One of two rails on which a thermal module slides into an instrument. Sizes in mm: x and y from the module's middle, z from the base plate's top.
- The base has clearance holes for M6 screws from below at x = -81.5, y = -100 and 50.
- The module's body reaches x = -75. A ledge 6 thick, its underside at z = 83, reaches x = -82. It slides in from the front (-y) and must stop with the ledge's rear end at y = 66.
- Worst load when seated: 160 N down.
- A locking bar 12 thick and 20 high drops in from above across both rails, at y = -117.5 to -105.5, z = 70 to 90. It pushes forward on this rail with 80 N.
- A hand-turned M5 screw from the front pins the bar at x = -81.5, z = 77.
- A tray comes down to z = 104.
- 400 a year.

The groove, the notch and the stop have to agree with each other, so I mill them in one bar of 6061, 12 mm thick, 206 mm long and 94 mm high.

The groove is 6.5 mm high and 7 mm deep for the 6 mm ledge, with 0.5 mm free above it and at its edge. The bar in front of the module is cut down to z = 83, so the ledge rests on an open shelf before it enters the groove. A 4 mm hole at y = 68 takes a pin whose front side stops the ledge at y = 66.

The locking bar's notch is 12.4 mm wide and 13 mm deep. In front of it stand 12.5 mm of metal. With 80 N acting about 10 mm up, the root sees 800 N·mm / 312 mm³ = 2.6 MPa, so it is thick for the thread rather than for strength: the M5 hole runs right through it into the notch. Two M6 threads, 15 mm deep, hold the runner down.

The model, in FreeCAD:

```python
"""Left runner. Side 1 has the pocket for the release lever, side -1 the thumbscrew, whose tip pins the bar."""

import FreeCAD as App
import Part
from FreeCAD import Vector


def grid(xs, ys):
    return [(x, y) for x in xs for y in ys]


def row(count, pitch, middle=0):
    return [middle + (i - (count - 1) / 2) * pitch for i in range(count)]


DOOR_X = 244
BASE_Z = 42
BX, BY = DOOR_X, -40
SINK_Z = 137
SINK_BASE = 12
FIN_PITCH = 10.5
SINK_Y = (-75, 66)
RUNNER_X, RUNNER_T, RUNNER_Y, RAIL_Z = 75.5, 12, (-130, 76), SINK_Z - SINK_BASE
FRONT_T = 6
LEVER = (5 * FIN_PITCH, 102)
LEVER_T = 2.5
FRONT_Y = SINK_Y[0] - FRONT_T
BAR_Y = -117.5
BAR_T = 12
BAR_Z = 112
THUMB_Z = 119
THREAD = {3: 0.5, 4: 0.7, 5: 0.8, 6: 1, 8: 1.25, 10: 1.5, 12: 1}
RUNNER_HOLES = grid(row(2, 2 * RUNNER_X + RUNNER_T, BX), (BY - 100, BY + 50))
X, Y, Z = Vector(1, 0, 0), Vector(0, 1, 0), Vector(0, 0, 1)


def shifted(points, by):
    return [(x + by[0], y + by[1]) for x, y in points]


def drill(shape, places, way, d, depth):
    """Holes that start at the places and run along way."""
    return shape.cut([Part.makeCylinder(d / 2, depth, place, way) for place in places])


def tap(shape, places, way, d, depth):
    """Blind threads, their core holes three pitches deeper."""
    shape = drill(shape, places, way, d, depth)
    return drill(shape, places, way, round(d - THREAD[d], 1), depth + 3 * THREAD[d])


side = -1

x, rail = side * (RUNNER_X + RUNNER_T / 2), RAIL_Z - BASE_Z
outline = [(RUNNER_Y[0], 0), (RUNNER_Y[1], 0), (RUNNER_Y[1], rail + 11), (SINK_Y[0], rail + 11), (SINK_Y[0], rail), (RUNNER_Y[0], rail)]
points = [Vector(x - RUNNER_T / 2, y, z) for y, z in outline]
p = Part.Face(Part.makePolygon(points + points[:1])).extrude(X * RUNNER_T)

width = 2 * RUNNER_X + 14
p = p.cut(Part.makeBox(width, 300, 6.5, Vector(-width / 2, -150, rail)))
p = p.cut(Part.makeBox(300, BAR_T + 0.4, rail - (BAR_Z - BASE_Z), Vector(-150, BAR_Y, BAR_Z - BASE_Z)))
p = tap(p, [Vector(hx, hy, 0) for hx, hy in shifted(RUNNER_HOLES, (-BX, -BY))], Z, 6, 15)
p = drill(p, [Vector(side * (RUNNER_X + 4), SINK_Y[1] + 2, rail + 11)], -Z, 4, 20)
if side > 0:
    corner = Vector(RUNNER_X, FRONT_Y - LEVER_T + 4.2 - 10 / 2, LEVER[1] - BASE_Z - 5 - 44 / 2)
    pocket = Part.makeBox(8, 10, 44, corner)
    pocket = pocket.makeFillet(4, [e for e in pocket.Edges if e.BoundBox.XLength > 7])
    p = p.cut(pocket)
else:
    p = drill(p, [Vector(x, RUNNER_Y[0], THUMB_Z - BASE_Z)], Y, 5, BAR_T + 1)

result = p.removeSplitter()
Part.show(result)
```
